This part carries the lower pivots of a pressure gauge's movement and fixes the movement to a brass socket; 200,000 are needed a year. Take the pointer's axis as origin. The socket offers a flat foot, x = -6 to 6 and y = 4.8 to 10.3, with M2.5 threads at (±3.4, 7.3); beyond y = 10.3 it rises as a wall. Pivots of 0.8 mm, with 1.4 mm shoulders, turn at (0, 0) and (-15.4, 0). Two posts with 1.8 mm tenons are staked in at (6, 0) and (-10.13, 6.35). A Bourdon tube curves round the movement at a 15 mm inner radius about (5, -1), and its end comes up to y = -6.5 near x = -9. The pivots carry well under 1 N in use and a few newtons at the movement's stop. They are oiled once, for life.

Everything here lies in one plane, so a flat blank does the job. I take 0.8 mm C260 brass strip, which stakes well and is a fair bearing for slow, oiled brass pivots.

The outline is a six-sided shape that covers the foot, both pivots and both posts. It stops at y = 10.1, 0.2 mm short of the socket's wall, and at y = -2.4, about 4 mm clear of the tube's end. The corners are rounded to 1.5 mm. The narrowest web beside a post or screw hole is 1.45 mm, well over the thickness, so the blank pierces without tearing.

The screw holes are 2.7 mm and the tenon holes 1.9 mm, all pierced. The pivot holes are 0.85 mm, which leaves 0.05 mm of play. These are drilled, because a punched hole breaks out wider over part of its depth and would bear on only the rest.

CAD program (CadQuery, mm):

```python
"""Bottom plate."""

import math

import cadquery as cq

FOOT_Y = 10.3
FIXING_X = 3.4
SCREW_Y = 7.3
SCREW_D = 2.5
SCREWS = [(-FIXING_X, SCREW_Y), (FIXING_X, SCREW_Y)]
MODULE = 0.2
PINION_TEETH = 14
SECTOR_TEETH = 140
SHIFT = 0.2
FAN_TEETH, SPARE_TEETH = 16, 2
SECTOR_SWING = 31
STOP_ARM = 8
PLATE_T = 0.8
PLATE_CORNER = 1.5
PIVOT_HOLE = 0.85
PILLAR_D = 3
PILLAR_TENON = 1.8
ANCHOR_X = 6
SPOKE_W = 1.2
TENON_PLAY = 0.1
FAN = [k * 360 / SECTOR_TEETH for k in (SPARE_TEETH - FAN_TEETH, SPARE_TEETH)]
FAN_R = MODULE * (SECTOR_TEETH / 2 + 1 - SHIFT)
ARBOR_AT = (-MODULE * (PINION_TEETH + SECTOR_TEETH) / 2, 0)
STOP_SIDE = SPOKE_W * (1 - STOP_ARM / FAN_R) + PILLAR_D / 2
STOP_ANGLE = math.radians(FAN[1] + SECTOR_SWING)
PILLARS = [
    (
        ARBOR_AT[0] + STOP_ARM * math.cos(STOP_ANGLE) - STOP_SIDE * math.sin(STOP_ANGLE),
        ARBOR_AT[1] + STOP_ARM * math.sin(STOP_ANGLE) + STOP_SIDE * math.cos(STOP_ANGLE),
    ),
    (ANCHOR_X, 0),
]
PLATE_Y = FOOT_Y - 0.2
PLATE_EDGE = [(-12, PLATE_Y), (-17.4, 1), (-17.4, -2.4), (8.6, -2.4), (8.6, 2.4)]
BOTTOM_OUTLINE = PLATE_EDGE + [(6, PLATE_Y)]

result = (
    cq.Workplane("XY")
    .polyline(BOTTOM_OUTLINE)
    .close()
    .extrude(PLATE_T)
    .edges("|Z")
    .fillet(PLATE_CORNER)
    .faces(">Z")
    .workplane(origin=(0, 0, 0))
    .pushPoints([(0, 0), ARBOR_AT])
    .hole(PIVOT_HOLE)
    .pushPoints(PILLARS)
    .hole(PILLAR_TENON + TENON_PLAY)
    .pushPoints(SCREWS)
    .hole(SCREW_D + 0.2)
)
```
